- Frames the port where a tray leaves a reader, and carries the port's flap and light seal.
- Datum: port centre (x, z), cabinet face (y, inward), mm.
- Housing opening: 200×54.
- Chamber wall: face at y 14, 3.4 holes at x 0, ±70, z -19.5.
- Tray's passage: x -92 to 84, z -11 to 12.
- Flap: 193 wide, z -22.7 to 23.3, back at y 6.5 when shut. It turns outward on two 2×16 pins along y 3.5, z -19.7.
- Foam seal behind the flap: 2 thick, squeezed to 1.5.
- Flap magnet, 6×3, at x -89, z 16.8, flush with the flap's back; a partner must pull without touching. Reed sensor, 5×19, at x 89, z 16.8.
- Two return springs, 0.6 wire, anchored at x -93 and 86, z -17.8.
- The tray pushes the flap with about 10 N.
- 400 yearly.

Flap, seal, magnet and sensor must all agree within tenths of a millimetre, so one milled aluminium piece holds them. It is 198 x 52 x 14 mm, which leaves 1 mm round it in the housing and reaches back to the chamber wall.

A recess 8 mm deep takes the flap. Its floor lies 1.5 mm behind the shut flap, and that gap sets the foam's squeeze. The 2 mm side walls hold the pressed-in hinge pins and leave the flap 0.5 mm at each end.

The window in the floor is 187 x 33 mm. Its upper corners are filled in, to seat the magnet and the sensor; their lower edges stay 0.9 mm above the tray's passage. The magnet stands 0.3 mm proud. The pair is then 1.2 mm apart, closer than with a flush magnet, yet doesn't touch when shut.

Inside corners have a 2.2 mm radius for a 4 mm cutter. Three M3 threads are reached from behind, so no screw shows in front. The frame is anodised black.

The model, in CadQuery:

```python
"""Port frame."""

import math
import cadquery as cq

PORT_X, PORT_Z, PORT_W, PORT_H = -103, 88, 198, 52
MAGNET_T = 3
MAGNET_SEAT = 6.1
SHEET_T = 2
POST = 12
POST_Y = (22, 384, 500)
FRONT_Y = POST_Y[0] - POST / 2
RECESS, FRAME_WALL, WINDOW_W, WINDOW_Z = 8, 2, 187, (75, 108)
FLAP_Y = 3.5
FLAP_Z = 68.3
FLAP_L = 43
FLAP_T = 6
FLAP_SPRING_X = (-89.5, 89.5)
COIL_R = 1.9
COIL_PITCH = 0.65
COIL_TURNS = 11
CORNER_4 = 2.2
FLAP_CATCH, CATCH_PROUD, EAR = (-89, 104.8), 0.3, 3.9  # a pair of magnets, 1.2 apart, draws the flap 25 % into its seal
FLAP_SENSOR = (-FLAP_CATCH[0], FLAP_CATCH[1])
REED_SEAT = 5.1
PORT_SCREWS = [(PORT_X + x, 68.5) for x in (-70, 0, 70)]
CARRIER_Z = 77


def bore(d, depth, points, y):
    """Holes that run back from y, at points in x and z."""
    return cq.Workplane("XZ", origin=(0, y, 0)).pushPoints(points).circle(d / 2).extrude(-depth)


FLAP_OPEN = math.degrees(math.acos((CARRIER_Z - FLAP_Z) / math.hypot(FLAP_L, FLAP_T / 2)) + math.atan2(FLAP_T / 2, FLAP_L))  # its tip under the carrier
COIL_ANGLE = 360 * COIL_TURNS - 90 + FLAP_OPEN


def coil_ends(x):
    """Where the fixed and the moving end of a flap spring lie along the hinge."""
    length = COIL_PITCH * COIL_ANGLE / 360
    return x - length / 2, x + length / 2


depth, x, z = FRONT_Y - SHEET_T, FLAP_CATCH[0], FLAP_CATCH[1] - PORT_Z
sill, head = WINDOW_Z[0] - PORT_Z, WINDOW_Z[1] - PORT_Z
ear_left, ear_right = x + EAR + 1, FLAP_SENSOR[0] - EAR - 1

# The window, with an ear left in each upper corner
window = (
    cq.Workplane("XZ")
    .polyline([
        (-WINDOW_W / 2, sill),
        (WINDOW_W / 2, sill),
        (WINDOW_W / 2, z - EAR),
        (ear_right, z - EAR),
        (ear_right, head),
        (ear_left, head),
        (ear_left, z - EAR),
        (-WINDOW_W / 2, z - EAR),
    ])
    .close()
    .extrude(-depth)
    .edges("|Y")
    .fillet(CORNER_4)
)
recess = (
    cq.Workplane("XZ")
    .rect(PORT_W - 2 * FRAME_WALL, PORT_H - 2 * FRAME_WALL)
    .extrude(-RECESS)
    .edges("|Y")
    .fillet(CORNER_4)
)

frame = (
    cq.Workplane("XZ")
    .rect(PORT_W, PORT_H)
    .extrude(-depth)
    .cut(window)
    .cut(recess)
    .cut(bore(MAGNET_SEAT, MAGNET_T - CATCH_PROUD, [(x, z)], RECESS))
    .cut(bore(REED_SEAT, depth - RECESS, [(FLAP_SENSOR[0], z)], RECESS))
    .cut(bore(3, depth - RECESS, [(sx - PORT_X, sz - PORT_Z) for sx, sz in PORT_SCREWS], RECESS))
    .cut(bore(1, depth - RECESS, [(coil_ends(sx)[0], FLAP_Z + COIL_R - PORT_Z) for sx in FLAP_SPRING_X], RECESS))
)

# Hinge holes through the side walls
for s in (-1, 1):
    frame = frame.cut(
        cq.Workplane("YZ", origin=(s * PORT_W / 2, FLAP_Y, FLAP_Z - PORT_Z))
        .circle(1)
        .extrude(-s * (FRAME_WALL + 0.5))
    )

result = frame
```
